A rounded shoulder closes the body of an outdoor robot between its central hood and each flat side panel; 120 are needed a year. Seen from the side, the hood is an arch, the same fore and aft, 1,080 mm long at its lower edge, 100 mm above the floor, and about 455 mm high at the crown. Its edge is 315 mm from the robot's middle, with a sunk lap 15 mm wide beyond it. The panel is 2 mm aluminium; its outside is 402 mm from the middle at the lower edge and leans in by 3 degrees. Seven M4 screws hold it round the arch. With the panel off, a 310 mm wheel, centred 155 mm up and 275 mm behind the middle, must come straight out. It meets sun, rain and people leaning on it.

The arch is the same fore and aft, so one shape turned half round serves both sides, and one forming tool is enough. ASA stands the sun, and vacuum forming suits a piece over a metre long at 120 a year.

The sheet is formed lying on its open side. The section is an arc of 250 mm radius that starts at a 3 degree slope at the hood's edge, which is the draft the tool needs. A 25 mm radius leads into the leaning flat. The wall is 3 mm, and the edge is bonded over the hood's lap.

The flat lies 2 mm behind the panel's outside, so the panel sits on it. The opening is routed afterwards and leaves a land 24 mm wide round the arch. It is open at the bottom, because a closed lower edge would trap the wheel. Seven 8.2 mm holes, 11 mm inside the flat's edge, locate bonded nuts for the panel's screws.

The part in CadQuery (millimetres):

```python
"""Side rail."""

import math
import cadquery as cq

SIDES = (1, -1)  # left, right
SKIRT, HALF_LENGTH = 100, 540
NOSE_R, SHOULDER_R = 800, 265
DRAFT, NOSE_END, SHOULDER_END = 3, 13, 85  # slope of the arch's normal at the skirt and where each arc ends
HOOD_HALF = 315
RAIL_R, RAIL_WALL, RAIL_EDGE_R = 250, 3, 25
HALF_WIDTH, LEAN, PANEL_T = 402, 3, 2
SCREW_MARGIN = 11
WINDOW_MARGIN = 24
PANEL_SCREW_ANGLES = (19, 85.7)
SILL_SCREW_UP = 13
RAIL_HOLE = 8.2


def sin(a):
    return math.sin(math.radians(a))


def cos(a):
    return math.cos(math.radians(a))


def tan(a):
    return math.tan(math.radians(a))


def arch_arcs():
    """Half the arch from the skirt to the crown: centre y, centre z, radius, first and last angle of each arc."""
    y, z, arcs = HALF_LENGTH, SKIRT, []
    for r, a, b in ((NOSE_R, DRAFT, NOSE_END), (SHOULDER_R, NOSE_END, SHOULDER_END), (None, SHOULDER_END, 90)):
        r = r or y / cos(a)
        arcs.append((y - r * cos(a), z - r * sin(a), r, a, b))
        y, z = arcs[-1][0] + r * cos(b), arcs[-1][1] + r * sin(b)
    return arcs


def arch_point(angle, inset=0):
    y, z, r, _, _ = next(arc for arc in arch_arcs() if angle <= arc[4])
    return y + (r - inset) * cos(angle), z + (r - inset) * sin(angle)


def on_panel():
    """The middle of the side panel's lower outer edge: z out of it, y up."""
    return cq.Plane(origin=(HALF_WIDTH, 0, SKIRT), xDir=(0, 1, 0), normal=(cos(LEAN), 0, sin(LEAN)))


RAIL_CROWN_X = HOOD_HALF - RAIL_R * sin(DRAFT)
RAIL_FACE = PANEL_T  # behind the panel's outside


def rail_inset(x):
    """How far the rail's round has fallen from the arch."""
    return RAIL_R - math.sqrt(RAIL_R**2 - (x - RAIL_CROWN_X) ** 2)


def side_point(angle, margin):
    """A point of the rail's flat, that far inside its edge: along the panel, and up it."""
    z = SKIRT
    for _ in range(6):
        x = HALF_WIDTH - RAIL_FACE - (z - SKIRT) * tan(LEAN)
        y, z = arch_point(angle, rail_inset(x))
    margin += RAIL_EDGE_R * tan((math.degrees(math.acos((x - RAIL_CROWN_X) / RAIL_R)) - LEAN * sin(angle)) / 2)
    return y - margin * cos(angle), (z - SKIRT) / cos(LEAN) - margin * sin(angle)


def arched_outline(workplane, point, angles, foot):
    """A symmetric outline: up from the foot, over arcs that end at these angles, and down again."""
    half = [point(angles[0])]
    for a, b in zip(angles, angles[1:]):
        half += [point((a + b) / 2), point(b)]
    points = half + [(0, point(90)[1])] + [(-u, v) for u, v in reversed(half)]
    outline = workplane.moveTo(*foot).lineTo(*points[0])
    for middle, end in zip(points[1::2], points[2::2]):
        outline = outline.threePointArc(middle, end)
    return outline.lineTo(-foot[0], foot[1]).close()


def rail_screws():
    """The panel's screws round the arch; the first, at the crown, locates it."""
    half = [side_point(a, SCREW_MARGIN) for a in PANEL_SCREW_ANGLES] + [(side_point(DRAFT, SCREW_MARGIN)[0] - 1, SILL_SCREW_UP)]
    return [(0, round(side_point(90, SCREW_MARGIN)[1]))] + [(s * round(u), round(v)) for u, v in half for s in SIDES]


def arch(workplane, inset, drop=20):
    """The arch seen from the side, run on below the skirt."""
    y0, z0 = arch_point(DRAFT, inset)
    foot = (y0 + (z0 - SKIRT + drop) * tan(DRAFT), SKIRT - drop)
    return arched_outline(workplane, lambda a: arch_point(a, inset), (DRAFT, NOSE_END, SHOULDER_END), foot)


def rail_body(inset, start):
    """The left rail as a solid: a round along the arch, cut off by the leaning side."""
    drop = 60

    def above_foot(edge):
        return edge.Center().z > SKIRT - drop + 1

    side = on_panel()
    outside = cq.Workplane(side).workplane(offset=-RAIL_FACE - inset).rect(2000, 2000).extrude(300)
    return (
        arch(cq.Workplane("YZ").workplane(offset=start), inset, drop)
        .extrude(RAIL_CROWN_X + RAIL_R - inset - start)
        .faces(">X")
        .edges()
        .filter(above_foot)
        .fillet(RAIL_R - inset)
        .cut(outside)
        .faces(cq.selectors.DirectionMinMaxSelector(side.zDir))
        .edges()
        .filter(above_foot)
        .fillet(RAIL_EDGE_R - inset)
    )


def service_opening():
    """Open below, so that a wheel comes straight out."""
    return arched_outline(
        cq.Workplane(on_panel()),
        lambda a: side_point(a, WINDOW_MARGIN),
        (DRAFT, NOSE_END, 37, 61, SHOULDER_END),
        (side_point(DRAFT, WINDOW_MARGIN)[0], -WINDOW_MARGIN),
    )


cut_depth = RAIL_FACE + RAIL_WALL + 1
kept = cq.Workplane().box(200, 1200, 400, centered=(False, True, False)).translate((HOOD_HALF, 0, SKIRT))
screw_holes = cq.Workplane(on_panel()).pushPoints(rail_screws()).circle(RAIL_HOLE / 2).extrude(-cut_depth)

result = (
    rail_body(0, HOOD_HALF - 20)
    .cut(rail_body(RAIL_WALL, HOOD_HALF - 23))
    .intersect(kept)
    .cut(service_opening().extrude(-cut_depth))  # service opening
    .cut(screw_holes)
)
```
